- Spaces a 2 mm plate from a drone's hub: four posts above the hub, four below.
- Length between plate faces: 45 mm.
- Each end meets a 2 mm plate with a 2.7 mm hole, through which comes an M2.5 button head screw 8 mm long.
- The lower four share a 1.5 kg battery, 15 N of pull each in a 4 g landing.
- A battery pack may pass 5.5 mm from the post's axis.
- Seen from outside, so it should look finished. Weight counts.
- 16,000 a year.

Fifteen newtons is nothing for any metal, so weight and a sound thread decide. In 6061 aluminium a 5 mm round post weighs about 2.2 g; steel would add some 33 g over the eight. The diameter leaves 1.25 mm of wall round the M2.5 thread and keeps the post 3 mm clear of the pack.

The screw passes 2 mm of plate and enters 6 mm, so each end is threaded 7 mm deep and drilled to 9 mm to give the tap room to run out. Blanks are sawn from bar a little long, then faced on the lathe to 45 mm, since the four ends set the plate level. Each end gets a 0.3 mm chamfer, and red anodising finishes the surface. Both ends are alike, so a post can't go in upside down.

CAD program (build123d, mm):

```python
"""Post."""

from build123d import *

SCREW_D = 2.5
POST_D, POST_L, POST_THREAD, POST_CHAMFER = 5, 45, 7, 0.3
POST_DRILL_D, POST_DRILL_DEPTH = 2.05, 9
LOW = (Align.CENTER, Align.CENTER, Align.MIN)
HIGH = (Align.CENTER, Align.CENTER, Align.MAX)

with BuildPart() as post:
    Cylinder(POST_D / 2, POST_L, align=LOW)
    chamfer(post.edges().filter_by(GeomType.CIRCLE), POST_CHAMFER)
    for end in (Plane.XY.offset(POST_L), Plane(origin=(0, 0, 0), z_dir=(0, 0, -1))):
        with Locations(end):
            Cylinder(SCREW_D / 2, POST_THREAD, align=HIGH, mode=Mode.SUBTRACT)
            Cylinder(POST_DRILL_D / 2, POST_DRILL_DEPTH, align=HIGH, mode=Mode.SUBTRACT)

result = post.part
```
